Under the click tongue of a drone's folding arm there is a gap only 1.15 mm high. Something in it must press the tongue up with about 9 N, year after year, and give way another 0.5 mm each time the arm folds.

Place x from the arm's pivot, negative toward the body. The floor is at z 27.7 and the tongue's underside at z 28.85. The push should land near x −3.9, under the tongue's ridge. A post about 5.7 mm across stands at the pivot. A rib's face at x −12.5 limits the part inward, and the shoulder's round wall, 6.35 mm from the pivot at the floor and with a 0.6 mm inside corner there, limits it outward. From x 0.2 outward, the arm's stop thickens that wall to 5.1 mm from the centre line, on one side in half of the arms and on the other side in the rest. Between x −9 and −6.5, guides stand at y ±3.9.

It is laid in by hand before the tongue, with no fastener. 120,000 a year; outdoors, but dry.

A standing load in so low a gap rules out plastic, which would creep, and leaves no height for a coil. The part is a leaf of extra-hard 301 stainless strip, 0.3 mm thick, blanked and then arched.

Its feet stand on the floor at x −12.2 and 5.8, and its crown touches the tongue at x −3.9. A 6 mm hole drops over the post and locates it, so it needs no fastener.

Made 0.5 mm higher than it sits, the arch presses with an estimated 17 N/mm × 0.5 mm = 8.5 N. Another 0.5 mm at the crest brings it to 17 N.

The outline spreads the bending. The outer leg tapers from 10 mm wide beside the post to 2.4 mm at its foot. The inner leg is 7.4 mm wide to pass the guides, and has a tapered window that softens it toward its foot. I estimate 1,040 MPa at the crest. Full-hard 301 may yield at 965 MPa, so the strip must be extra hard, with a yield strength of at least 1,275 MPa. Even then the leaf works at 82% of that limit, near enough that a life test must confirm it.

The part in build123d (millimetres):

```python
"""Detent leaf. A steel arch round the pivot post: both feet stand on the floor, and its crown lifts the tongue. It is drawn as it sits; free, its crown is 0.5 mm higher."""

import math
from build123d import *

BOSS_DRAFT = 0.6
SHOULDER_Z = (26.5, 41)
CHEEKS = (1.2, 2)
ARM_W = 11
DETENT_Z = 28.85
LEAF_T = 0.3
LEAF_R = 1.2
LEAF_CROWN = -3.9
LEAF_HOLE = 6
LEAF = [(-12.2, 3.7), (-6.2, 3.7), (-3, 5), (0.5, 5), (5.8, 1.2)]  # half its outline, from foot to foot
LEAF_WINDOW = [(-11.1, 2.7), (-5.5, 1.2)]  # half a window in its inner leg, so that the leg bends evenly along its length
TRAY = SHOULDER_Z[0] + CHEEKS[0]


def tan(degrees):
    return math.tan(math.radians(degrees))


def peg(at, d, root, tip, draft=BOSS_DRAFT):
    """A round boss, or the pin that forms a hole, along z from root to tip; d is its diameter at the tip."""
    plane, h = Plane((at[0], at[1], root), z_dir=(0, 0, math.copysign(1, tip - root))), abs(tip - root)
    return Solid.make_cone(d / 2 + h * tan(draft), d / 2, h, plane) if draft else Solid.make_cylinder(d / 2, h, plane)


def outline(points, z=0, r=0):
    """A level face with these corners, rounded by r."""
    with BuildSketch(Plane.XY.offset(z)) as sketch:
        area = sum(a[0] * b[1] - a[1] * b[0] for a, b in zip(points, [*points[1:], points[0]]))
        Polygon(*(points if area > 0 else points[::-1]), align=None)
        if r:
            fillet(sketch.vertices(), r)
    return sketch.sketch.face()


with BuildPart() as side:
    with BuildSketch(Plane.XZ):
        with BuildLine():
            feet = [(x, TRAY) for x, _ in (LEAF[0], LEAF[-1])]
            for rise, r in ((0, LEAF_R), (LEAF_T, LEAF_R + LEAF_T)):
                FilletPolyline(*[(x, z + rise) for x, z in (feet[0], (LEAF_CROWN, DETENT_Z - LEAF_T), feet[1])], radius=r)
            for x, z in feet:
                Line((x, z), (x, z + LEAF_T))
        make_face()
    extrude(amount=ARM_W, both=True)
with BuildPart() as leaf:
    for half, mode in ((LEAF, Mode.ADD), (LEAF_WINDOW, Mode.SUBTRACT)):
        extrude(outline([*half, *((x, -y) for x, y in half[::-1])], TRAY - 1, 0.5), amount=3, mode=mode)
    add(peg((0, 0), LEAF_HOLE, TRAY - 1, TRAY + 2, 0), mode=Mode.SUBTRACT)
    add(side.part, mode=Mode.INTERSECT)

result = leaf.part
```
